In a compact wheel drive the output axle also has to carry an intermediate gear that turns six times as fast as the axle itself. Heights are along the 2 mm steel axle, from the gearbox's middle plane.

- Driven by: a 12-tooth pinion, module 0.5, shifted +0.3, on a parallel pin 12 mm away, between -6.8 and -4.15 mm. Reduce 3 to 1.
- Drives: a 36-tooth gear, module 0.5, shifted -0.3, on the same pin, between 3.55 and 5.05 mm. Reduce 3 to 1 again.
- A disc of 7.05 mm radius turns on that pin from -4.15 to -1.85 mm.
- End faces on the axle lie at -6.9 and +5.65 mm.
- Stall torque here is 13 mN m; speed is 1,200 rpm.

Annual quantity is 20,000, greased for life.

The input and output meshes lie some 8 mm apart along the axle, so the gear becomes a long sleeve with a 36-tooth wheel at one end and a 12-tooth pinion at the other. Moulding it in acetal joins them without a press fit and lets it run directly on the steel.

The neck between them tapers from 8 to 7.5 mm. It stays just wider than the pinion's 7.3 mm tips, so neck and pinion draw from the mould in one direction. It also passes the neighbouring disc with about 1 mm to spare.

The pinion is 3.3 mm long and overlaps its 1.5 mm wide partner at both ends. At stall it pushes with 13 / 3 = 4.3 N, or about 20 MPa at the tooth root.

The overall length of 12.3 mm leaves 0.25 mm of float. A small raised ring takes the thrust at the wheel end. The 2.1 mm bore is formed by two pins that meet in the middle.

The model, in CadQuery:

```python
"""Second gear. Runs free on the output's axle."""

import math
import cadquery as cq

LEAD = 0.3  # the lead-in chamfer at the bore's mouth
GEAR_BORE = 2.1
GEAR_HUB_D = 4.2
MODULE, PRESSURE_ANGLE, SHIFT, WHEEL_ADDENDUM, BACKLASH, ROOT_ROUND = 0.5, 20, 0.3, 1.1, 0.08, 0.15
STAGES = [(12, 36), (12, 36), (16, 32)]  # teeth of pinion and wheel, stage by stage: this gear is the first stage's wheel and the second's pinion
SECOND_Z = (-6.8, -6.5, -4.8, 2.2, 5.5)  # thrust face, wheel from and to, pinion from and to


def polar(r, degrees):
    return r * math.cos(math.radians(degrees)), r * math.sin(math.radians(degrees))


def involute(teeth, shift, z):
    """A spur gear's outline at height z, with a tooth on +x."""
    pitch = MODULE * teeth / 2
    base, tip, root = pitch * math.cos(math.radians(PRESSURE_ANGLE)), pitch + MODULE * ((1 if shift > 0 else WHEEL_ADDENDUM) + shift), pitch - MODULE * (1.25 - shift)
    unwound = lambda r: math.degrees(math.tan(math.acos(base / r)) - math.acos(base / r))
    thickness = MODULE * (math.pi / 2 + 2 * shift * math.tan(math.radians(PRESSURE_ANGLE))) - BACKLASH / 2
    half = lambda r: math.degrees(thickness / 2 / pitch) + unwound(pitch) - unwound(max(r, base))
    foot = root + ROOT_ROUND
    flank = (foot, (max(foot, base) + tip) / 2 - 0.1, tip)
    outline = cq.Workplane("XY", origin=(0, 0, z)).moveTo(*polar(foot, -half(foot)))
    for k in range(teeth):
        middle = 360 / teeth * k
        outline = (
            outline
            .threePointArc(*[polar(r, middle - half(r)) for r in flank[1:]])
            .lineTo(*polar(tip, middle + half(tip)))
            .threePointArc(*[polar(r, middle + half(r)) for r in flank[1::-1]])
            .tangentArcPoint(polar(foot, middle + 360 / teeth - half(foot)), relative=False)
        )
    return outline.close()


def toothed(teeth, shift, z0, z1):
    return involute(teeth, shift, z0).extrude(z1 - z0)


thrust, start, end, neck, top = SECOND_Z
cone = cq.Solid.makeCone(
    MODULE * (STAGES[1][0] + 4) / 2, MODULE * (STAGES[1][0] + 3) / 2, neck - end, pnt=cq.Vector(0, 0, end)
)

result = (
    cq.Workplane("XY", origin=(0, 0, thrust))
    .circle(GEAR_HUB_D / 2)
    .extrude(start - thrust)
    .union(toothed(STAGES[0][1], -SHIFT, start, end))
    .union(cq.Workplane(obj=cone))
    .union(toothed(STAGES[1][0], SHIFT, neck, top))
    .cut(cq.Workplane("XY", origin=(0, 0, thrust)).circle(GEAR_BORE / 2).extrude(top - thrust))
    .faces("<Z")
    .edges(cq.selectors.RadiusNthSelector(0))
    .chamfer(LEAD)
)
```
